We need the screw-on cover, with window, of an outdoor transmitter, IP67, 3,000 a year. Datum is the housing's stop face.
- The housing has a 126 mm sealing bore down to -8.5, then an M125 x 2 thread to -21. The seal is an O-ring, 120 x 2.5.
- The window is a glass disc, 114.4 x 10, sealed by an O-ring, 92 x 4. A 1 mm liner and a bore snap ring SB 115 x 2.5 hold it.
- Under the glass, a bezel of 91 mm reaches +29.4. The glass should end within 1 mm of it, as keys work through it.
- A lock, pivoted 77 mm off the axis, clamps the cover's edge from above at +6 and reaches in to 66 mm.

If a seal leaks, 1 bar can build up inside. Fitters open the cover by hand or with a bar.

The glass goes in from inside, so pressure from within pushes it onto its seat and not out of it. 1 bar on the O-ring's 100 mm circle is 785 N, taken by the cover's lip.

The seat is at +40.5, with a step 2.8 mm deep for the O-ring. The ring holds the glass 0.35 mm off the metal, squeezed from 4 to 3.15 mm, and takes up the scatter in glass thickness. The glass ends at +30.15, 0.75 mm above the bezel. The snap ring has a 117.6 mm groove.

The spigot has its O-ring groove above the thread; 2 mm of depth squeezes the cord by 20%. The thread engages over 9 mm, or 4.5 turns. A 136 mm brim, 6 mm thick, lies under the lock. Twelve flutes give the hand a grip, and four notches in the crown take a bar.

It is die-cast in A380. Spigot, thread and window seat are turned in one chucking, so both seals run true to the thread, and the outside is powder-coated.

The part in CadQuery (millimetres):

```python
"""Display cover."""

from math import radians, tan
import cadquery as cq

GROOVE_W = 3.4
GROOVE_DEPTH = 2
PLAY = 0.05  # a side, taken off each spigot
STOCK = 0.5  # on the machined faces of die castings
EDGE = 0.3  # chamfer on the cut edges that a hand meets
SLOPE = tan(radians(1.2))  # draft of the long cores
RELIEF_W = 3
THREAD_R = 62.5
THREAD_FROM = 9.5
SPIGOT_L = 20
SEAL_R = 63
SEAL_Z = -5
SPIGOT = [(THREAD_R - 1.3, -SPIGOT_L), (THREAD_R, 1.3 - SPIGOT_L), (THREAD_R, RELIEF_W - THREAD_FROM), (SEAL_R - PLAY, RELIEF_W - THREAD_FROM), (SEAL_R - PLAY, 0)]
DISPLAY_COVER = (68, 64.5, 51)
BRIM_H, BRIM_W, RIDGE_R, CROWN_FALL = 6, 2.5, 50, 3.5
DISH, COVER_BORE_R, NOTCH_TURN = 6.5, 58.3, -13
SPIGOT_MOUTH = [(COVER_BORE_R + EDGE, -SPIGOT_L), (COVER_BORE_R - EDGE, 2 * EDGE - SPIGOT_L)]
WINDOW_R = 43
GLASS_T = 10
GLASS_Z = 40.5
GLASS_SEAT_R = 57.5
PANE_SEAL_R = 50
PANE_SEAL_H = 2.8
LINER_T = 1
PANE_GAP = 0.35  # the O-ring holds the glass off its seat, and takes up the scatter of its thickness
CLIP_R, CLIP_T, CLIP_SLOT = 58.8, 2.5, 2.7  # groove for a bore snap ring SB 115
CLIP_Z = GLASS_Z - PANE_GAP - GLASS_T - LINER_T - CLIP_T


def outline(points):
    """A flat face through the points, with the corners rounded that name a radius."""
    sketch = cq.Sketch().polygon([p[:2] for p in [*points, points[0]]])
    for u, v, radius in (p for p in points if len(p) == 3):
        sketch.vertices(cq.selectors.NearestToPointSelector((u, v, 0))).fillet(radius).reset()
    return sketch


def revolved(profile):
    return cq.Workplane("XZ").placeSketch(outline(profile)).revolve(360, (0, 0, 0), (0, 1, 0))


def prism(section, length):
    """A (y, z) section drawn along x, both ways."""
    return cq.Workplane("YZ").placeSketch(outline(section)).extrude(length / 2, both=True)


def ring(inner, outer, z, height):
    return revolved([(inner, z), (outer, z), (outer, z + height), (inner, z + height)])


def cover_outside(brim, crown, height):
    """A dished crown with four bar notches, and twelve grip flutes between them."""
    end, edge, wall = -SPIGOT_L - STOCK, height - CROWN_FALL, brim - BRIM_W
    flute = (
        cq.Workplane("XY", origin=(crown + 1, 0, height + 1))
        .slot2D(22, 12)
        .extrude(-height * 0.55 - 4, taper=1.5)
        .cut(revolved([(0, 0), (wall - 0.8, 0), (crown - 1, edge - 1.2, 3), (RIDGE_R, height - 1.2), (0, height)]))
    )
    cover = revolved([(0, end), (SEAL_R, end), (SEAL_R + 0.6, -STOCK), (brim + STOCK, -STOCK), (brim + EDGE, BRIM_H - 2 * EDGE), (brim - EDGE, BRIM_H), (wall, BRIM_H, 0.5),
                      (crown, edge, 3), (RIDGE_R, height, 2), (WINDOW_R, height - DISH), (0, height - DISH)]).rotate((0, 0, 0), (0, 0, 1), NOTCH_TURN)
    for k in range(16):
        if k % 4:
            cover = cover.cut(flute.rotate((0, 0, 0), (0, 0, 1), NOTCH_TURN + 22.5 * k))
    notch = (
        prism([(-3.5, 0, 1), (3.5, 0, 1), (11.5, 8), (-11.5, 8)], 40)
        .rotate((0, 0, 0), (0, 1, 0), 11)
        .translate((RIDGE_R, 0, height - 4.5))
    )
    for k in range(4):
        cover = cover.cut(notch.rotate((0, 0, 0), (0, 0, 1), NOTCH_TURN + 90 * k))
    return cover


def cover_core(ceiling, *inward):
    end = -SPIGOT_L - STOCK
    return revolved([(0, end), (COVER_BORE_R, end), (COVER_BORE_R - SLOPE * (ceiling - end), ceiling, 1), *inward])


def display_cover_core():
    seat, step = GLASS_Z - STOCK, GLASS_Z - STOCK + PANE_SEAL_H
    return cover_core(seat, (PANE_SEAL_R - 0.4, seat), (PANE_SEAL_R - 0.7, step), (WINDOW_R + 0.3, step), (WINDOW_R, DISPLAY_COVER[2] - DISH), (0, DISPLAY_COVER[2] - DISH))


def threaded_cover(size, core):
    return (
        cover_outside(*size)
        .cut(core)
        .intersect(revolved([(0, 0), *SPIGOT_MOUTH[::-1], *SPIGOT, (size[0] - EDGE, 0), (size[0], EDGE), (size[0], 60), (0, 60)]))
        .cut(ring(SEAL_R - GROOVE_DEPTH, SEAL_R, SEAL_Z, GROOVE_W))
        .cut(ring(SEAL_R - GROOVE_DEPTH, SEAL_R, -THREAD_FROM, RELIEF_W))
    )


cover = (
    threaded_cover(DISPLAY_COVER, display_cover_core())
    .cut(ring(0, GLASS_SEAT_R, 0, GLASS_Z))
    .cut(ring(0, PANE_SEAL_R, GLASS_Z, PANE_SEAL_H))
    .cut(ring(0, CLIP_R, CLIP_Z, CLIP_SLOT))
)

result = cover
```
